A small DC motor stands upright through the lower deck of a toy-sized robot and needs something to stand on. This part carries its lower end and keeps that end centred.

Datum: the motor's axis and its lower end face. The motor is 20 mm in diameter with two flats 15 mm apart, facing fore and aft. A round boss, 10 mm in diameter and 2 mm high, stands down from its end. Directly above the datum face lies a plate under the deck. Two M2 screws come down through deck and plate, 14.5 mm left and right of the axis.

A hatch lid's front edge lies 13.3 mm behind the axis; don't reach past it. The floor is 14 mm below the datum, and 8 mm of that must stay free above it. When the pulley is pushed on the shaft, about 30 N comes down on this part. 20,000 a year, indoor use.

This is a small plate with three holes, so laser-cut plywood 2.5 mm thick does it. That thickness takes in the whole 2 mm boss, so nothing of the motor shows below, and leaves 11.5 mm to the floor.

The middle hole is 10.3 mm, an easy fit that still centres the boss, while the motor's end face rests on the wood round it. Two 2.2 mm holes, 29 mm apart, take the screws.

The outline is 26 x 37 mm with 4 mm corners. It reaches 13 mm behind the axis, just short of the hatch lid, and leaves 2.9 mm of wood outside each screw hole.

The 30 N push bends the plate between its screws: 30 x 29 / 4 = 218 N mm. Beside the middle hole 15.7 mm of width is left, so the stress is 218 / (15.7 x 2.5² / 6) = 13 MPa, which plywood stands.

CAD program (OpenSCAD, mm):

```openscad
// Motor seat. Origin on the motor's axis, at the plate's underside; the motor's end face rests on top, at z = PLY. x forward.

$fn = 96;

PLY = 2.5;  // set, with the kerf, to each batch of sheet as measured
SLIP = 0.3;  // play where a piece slides into a laser-cut opening
CLEAR_D = 2.2;
REAR_BOSS_D = 10;
SEAT_HOLE_Y = 14.5;

// Outline and screw holes, about the motor's axis.
module seat_sketch() {
    difference() {
        offset(r = 4)
            square([26 - 2 * 4, 2 * SEAT_HOLE_Y + 8 - 2 * 4], center = true);
        for (y = [-SEAT_HOLE_Y, SEAT_HOLE_Y])
            translate([0, y])
                circle(d = CLEAR_D);
    }
}

linear_extrude(height = PLY)
    difference() {
        seat_sketch();
        circle(d = REAR_BOSS_D + SLIP);
    }
```
